A red laser marker looks forward from each front corner of a control box's roof, and needs a cover that also holds it. From the foot of the cover's front face, the roof has 4.5 mm screw holes 12 mm either side of the centreline, at 17 and 214 mm back, and a 12 mm cable hole at 130 mm. The screws are M4 and come from inside the box. The marker has an M12 barrel 40 mm long, 38 mm above the roof. Two side cheeks, 42 mm apart, close the cover. A lamp stands 26 mm from the centreline, and a lidar looks across 130 mm above the roof. Two per truck, 400 a year.

One strip of 2 mm DC01, 42 mm wide, makes face, roof, back and both feet with five bends. The cheeks are welded to its edges and bring the width to 46 mm, which leaves 3 mm to the lamp.

The front foot turns inward, under the cover, and the rear one outward, so both reach the given screws. Two millimetres is too thin for an M4 thread, and in front nobody can hold a nut inside the closed cover, so each foot has 5.4 mm holes for two pressed-in nuts.

The marker sits in a 12.3 mm hole in the face. Its own nut goes on from below before the cover is mounted, as the underside is open. The roof is 98 mm high in front, well under the lidar's view, and slopes down to 70 mm at the back.

CAD program (OpenSCAD, mm):

```openscad
// Corner housing.
// Face, roof and back of the laser marker's housing, with its two feet; the face is y = 0.

$fn = 96;

CORNER_W = 46;
CORNER_L = 200;
CORNER_H = 98;
CORNER_T = 2;
LASER_Z = 38;
CORNER_PATH = [[0, 0], [0, CORNER_H], [50, CORNER_H], [CORNER_L, CORNER_H - 28]];
CORNER_SCREWS = [for (x = [-12, 12], y = [17, CORNER_L + 14]) [x, y]];
CLINCH_HOLE = 5.4;  // hole for an M4 self-clinching nut
LASER_HOLE = 12.3;
eps = 0.01;

function unit(v) = v / norm(v);
function left(v) = [-v.y, v.x];

// The points that round the corner at here, on the way from a to b.
function bend(a, here, b, r) =
    let (
        back = unit(a - here),
        on = unit(b - here),
        half = acos(back * on) / 2,
        centre = here + unit(back + on) * r / sin(half),
        start = here + back * r / tan(half) - centre,
        sweep = (180 - 2 * half) * sign(cross(-back, on)),
        n = ceil(abs(sweep) * $fn / 360)
    )
    [for (i = [0 : n])
        let (w = sweep * i / n)
        centre + start * cos(w) + left(start) * sin(w)];

// A face through corners [u, v, radius].
module outline(corners) {
    n = len(corners);
    spots = [for (c = corners) [c.x, c.y]];
    polygon([for (k = [0 : n - 1])
        each corners[k].z > 0
            ? bend(spots[(k + n - 1) % n], spots[k], spots[(k + 1) % n], corners[k].z)
            : [spots[k]]]);
}

// The section of bent sheet: metal of thickness t lies to the left of the path,
// with inner radius r at each bend.
module strip(t, r, path) {
    last = len(path) - 1;
    lefts = [for (k = [0 : last - 1]) left(unit(path[k + 1] - path[k]))];
    before = [for (k = [0 : last]) lefts[max(k - 1, 0)]];
    after = [for (k = [0 : last]) lefts[min(k, last - 1)]];
    turns = [for (k = [0 : last]) cross(before[k], after[k])];

    near = [for (k = [0 : last])
        [path[k].x, path[k].y,
         abs(turns[k]) < 1e-9 ? 0 : r + (turns[k] > 0 ? t : 0)]];
    far = [for (k = [last : -1 : 0])
        let (other = path[k] + (before[k] + after[k]) * t / (1 + before[k] * after[k]))
        [other.x, other.y,
         abs(turns[k]) < 1e-9 ? 0 : r + (turns[k] < 0 ? t : 0)]];

    outline(concat(near, far));
}

module hole(d, depth) {
    translate([0, 0, -eps])
        cylinder(d = d, h = depth + 2 * eps);
}

module corner_housing() {
    t = CORNER_T;
    difference() {
        rotate([90, 0, 90])
            linear_extrude(height = CORNER_W - 2 * t, center = true)
                strip(t, t, [
                    [CORNER_L - t + 26, t],
                    [CORNER_L, t],
                    for (k = [len(CORNER_PATH) - 1 : -1 : 0]) CORNER_PATH[k],
                    [26, 0]
                ]);

        for (spot = CORNER_SCREWS)
            translate([spot.x, spot.y, 0])
                hole(CLINCH_HOLE, t);

        translate([0, 0, LASER_Z])
            rotate([-90, 0, 0])
                hole(LASER_HOLE, t);
    }
}

corner_housing();
```
